Design the pin that joins an air cylinder's rod end to its fork. The fork is 50 mm wide over its cheeks, with a 21.6 mm gap and 16 mm reamed bores; the rod end's ball is 21 mm wide with a 16 mm bore. The cylinder pushes and pulls with up to 3 kN, and the joint swings slowly. Fitters reach it through openings in the surrounding steelwork and have to be able to take it out again. Each gripper has three such joints, which makes 60 pins a year.

Access is awkward, so the pin should go in from one side and need only a small part on the other. It gets a 19 mm head, 4 mm high, and a groove for a spiral ring at the far end. The groove starts 50.6 mm from the head and is 1.1 mm wide for a 1 mm ring, which leaves 0.7 mm of end play on the 50 mm fork.

The shank is 15.96 mm, a sliding fit in the reamed bores. Bending governs: half of 3 kN acts between the middle of a 14.2 mm cheek and the ball, giving about 19 N m and 48 MPa. Shear is under 8 MPa. Turned 42CrMo4, zinc plated, has plenty in hand.

No force acts along the pin, so the ring in its 15.2 mm groove only keeps it from wandering.

CAD program (FreeCAD, mm):

```python
"""Rod pin."""

import FreeCAD as App
import Part
from FreeCAD import Vector

RUN = 0.04  # play of a pin, taken off the pin
EDGE = 0.5  # lead-in chamfer
BIG_END_BORE = 16  # ISO 12240-4, M16 x 1.5
FORK_W = 50
PIN_HEAD_H, PIN_END = 4, 4.5
RINGS = {16: (15.2, 1, 1.1, 1.7)}  # spiral rings in DIN 471 grooves: groove, thickness, groove width, wall


def headed_pin(d, grip):
    """A headed pin: the head's underside is at z = 0, and its ring's groove lies beyond the grip."""
    head, shank, end = d + 3, d - RUN, grip + PIN_END
    groove, _, width, _ = RINGS[d]

    head_chamfer = Part.makeCone(head / 2 - 1, head / 2, 1, Vector(0, 0, -PIN_HEAD_H))
    head_body = Part.makeCylinder(head / 2, PIN_HEAD_H - 1, Vector(0, 0, 1 - PIN_HEAD_H))
    shank_body = Part.makeCylinder(shank / 2, end - EDGE)
    lead_in = Part.makeCone(shank / 2, shank / 2 - EDGE, EDGE, Vector(0, 0, end - EDGE))
    pin = head_chamfer.multiFuse([head_body, shank_body, lead_in]).removeSplitter()

    ring = Part.makeCylinder(d / 2, width, Vector(0, 0, grip))
    ring = ring.cut(Part.makeCylinder(groove / 2, width, Vector(0, 0, grip)))
    return pin.cut(ring)


FORK_GRIP = FORK_W + 0.6

result = headed_pin(BIG_END_BORE, FORK_GRIP)
Part.show(result)
```
